- In a hollow robot joint, this piece shields the cables from the fast rotor shaft, and carries the output's angle back to an encoder.
- z = 0 at its stop in the output flange, positive to the rear.
- It is bonded into the flange from z = 0 to 12.
- Rotor shaft: bore Ø37, from z = 12.5 to 132.5, turning at up to 4,040 rpm. It must never touch.
- A nylon guide ring carries the rear from z = 133 to 135; a magnetic ring is bonded on from z = 135.5 to 139. Flange, guide and magnet are bored to suit the tube.
- Up to five cables of Ø4 to Ø7 fill a Ø25 circle and twist a turn each way; a bush with a 0.5 mm wall lines the mouth.
- It turns with the output at up to 240°/s and carries no joint torque.
- Two per robot, 600 a year.

The tube has to fit between a spinning Ø37 bore and a bundle of cables, so its wall comes out of a narrow ring of space. Outside Ø35 leaves 1 mm all round to the shaft. A 2 mm wall then gives a Ø31 bore, or Ø30 inside the bush: 2.5 mm of slack round the bundle for twisting.

It carries only the drag of the guide and the cables, so strength doesn't decide the wall. Drawn 6061-T6 tube has the outside and the bore as bought. The shop only cuts it to 139 mm, which reaches from the flange's stop to the end of the magnetic ring, and faces both ends.

All four edges have 0.3 mm chamfers. They lead the tube into its glue joint and the guide, and take the sharp edge away from the cables.

The part in CadQuery (millimetres):

```python
"""Output tube 32. Here z = 0 is at the joint's seam and the rear is toward -Z: the end at the flange's stop is at z = 16, the rear end at z = -123."""

import cadquery as cq

LEAD_IN = 0.3
SPIGOT = 2.5
WAVE_WASHER = 0.5
ENCODER_DISC, ENCODER_GAP, READER_THICK = 3.5, 0.5, 2

gear_ring = 28
output_proud = 16
screw = 5
seam_seal = 7
wall = 6  # motor housing flange
flange = 8  # output flange
hub = 8
stator_length = 32
bearing = ("6809", 45, 58, 7)  # name, bore, outside, width
tube_d = 35
tube_wall = 2
brake_length = 20

gear_front = -(seam_seal + screw + 2)
gear_back = gear_front - gear_ring
seat = gear_back - wall
output_face = gear_front + output_proud
flange_face = output_face + flange
bearing_width = bearing[3]
stator_front = seat - 2
housing_end = stator_front - stator_length - SPIGOT - 1
rear_bearing = housing_end + SPIGOT - bearing_width
plate_back = rear_bearing - WAVE_WASHER - 2
brake_back = plate_back - brake_length
shaft_end = brake_back - ENCODER_GAP - ENCODER_DISC
reader_back = shaft_end - ENCODER_GAP - READER_THICK
tube_end = reader_back - ENCODER_GAP - ENCODER_DISC
tube_front = flange_face + hub - 2
tube_bore = tube_d - 2 * tube_wall

result = (
    cq.Workplane("XY", origin=(0, 0, tube_end))
    .circle(tube_d / 2)
    .circle(tube_bore / 2)
    .extrude(tube_front - tube_end)
    .edges("%CIRCLE")
    .chamfer(LEAD_IN)
)
```
